The operator of our pipe welding station steers the carriage with one upright lever, often in gloves and in the rain. Please design its grip.

The lever is a 10 mm steel rod. Take its upper shoulder as zero: above it the rod continues as an M8 thread, 18 mm long. Below, the grip may reach down 22 mm before it would touch the panel with the lever tilted.

The hand pushes forward or pulls back with about 15 N and holds the lever there while the carriage moves. The middle of the grip should lie close to the shoulder, since the lever's forces are reckoned for a hand 4.5 mm above it. A careless pull may reach 150 N. Oil from the couplers will get on the surface, and the grip must not work loose or soften in the sun.

Plan for 1,200 a year, one on each station.

The grip is 38 mm long and reaches 14.5 mm below the rod's shoulder, which puts its middle 4.5 mm above it. So the full 10 mm rod supports the lower part, and a 150 N pull bends the M8 thread by only 0.68 N m.

It screws down until the shoulder stops it, and medium thread lock on the stud keeps it from working loose. The moulded thread is 20 mm long for the 18 mm stud, so the stud can't bottom first, and 3.5 mm of material closes the top against rain.

Bakelite is a thermoset. It doesn't soften in the sun, resists oil, and its thread doesn't creep under the tightened shoulder. It is injection moulded, with a core that unscrews from the thread.

The outside widens from 14 mm at the rim to 16 mm at 12 mm height, then by 1° of draft to 17 mm, so it leaves the mould in one pull. The top edge is rounded by 2.5 mm for the hand. Twelve shallow flutes round the lower taper give fingers a hold when screwing it on.

The model, in CadQuery:

```python
"""Lever grip. Screws down onto the rod's shoulder, on a moulded thread. The flutes run out at the top of the taper.

z = 0 is the lower rim; the rod's shoulder is at z = 14.5.
"""

import math
import cadquery as cq

M8 = (8, 1.25)
DRAFT = math.tan(math.radians(1))
GRIP_L = 38
GRIP_ROUND = 2.5
ROD_D = 10
GRIP_SEAT = 14.5
GRIP_D, GRIP_RIM_D, GRIP_TAPER_L, GRIP_FLUTES, GRIP_FLUTE_R, GRIP_FLUTE_DEPTH = 17, 14, 12, 12, 2.5, 0.4

GRIP_THREAD = (GRIP_SEAT, GRIP_L - 3.5)

r, rod = GRIP_D / 2, ROD_D / 2 + 0.05
waist, floor = r - DRAFT * (GRIP_L - GRIP_TAPER_L), GRIP_RIM_D / 2 - GRIP_FLUTE_DEPTH

grip = (
    cq.Workplane("XZ")
    .polyline([(0, 0), (GRIP_RIM_D / 2, 0), (waist, GRIP_TAPER_L), (r, GRIP_L), (0, GRIP_L)])
    .close()
    .revolve(360, (0, 0), (0, 1))
    .faces(">Z")
    .edges()
    .fillet(GRIP_ROUND)
)

flute = (
    cq.Workplane("XY")
    .cylinder(3 * GRIP_TAPER_L, GRIP_FLUTE_R)
    .rotate((0, 0, 0), (0, 1, 0), math.degrees(math.atan2(waist - floor, GRIP_TAPER_L)))
    .val()
)
flutes = (
    cq.Workplane("XY")
    .polarArray(floor + GRIP_FLUTE_R, 180 / GRIP_FLUTES, 360, GRIP_FLUTES)
    .eachpoint(lambda loc: flute.moved(loc))
)

socket = (
    cq.Workplane("XZ")
    .polyline([
        (0, 0),
        (rod + DRAFT * GRIP_SEAT, 0),
        (rod, GRIP_SEAT),
        (M8[0] / 2, GRIP_THREAD[0]),
        (M8[0] / 2, GRIP_THREAD[1]),
        (0, GRIP_THREAD[1]),
    ])
    .close()
    .revolve(360, (0, 0), (0, 1))
)

result = grip.cut(flutes).cut(socket)
```
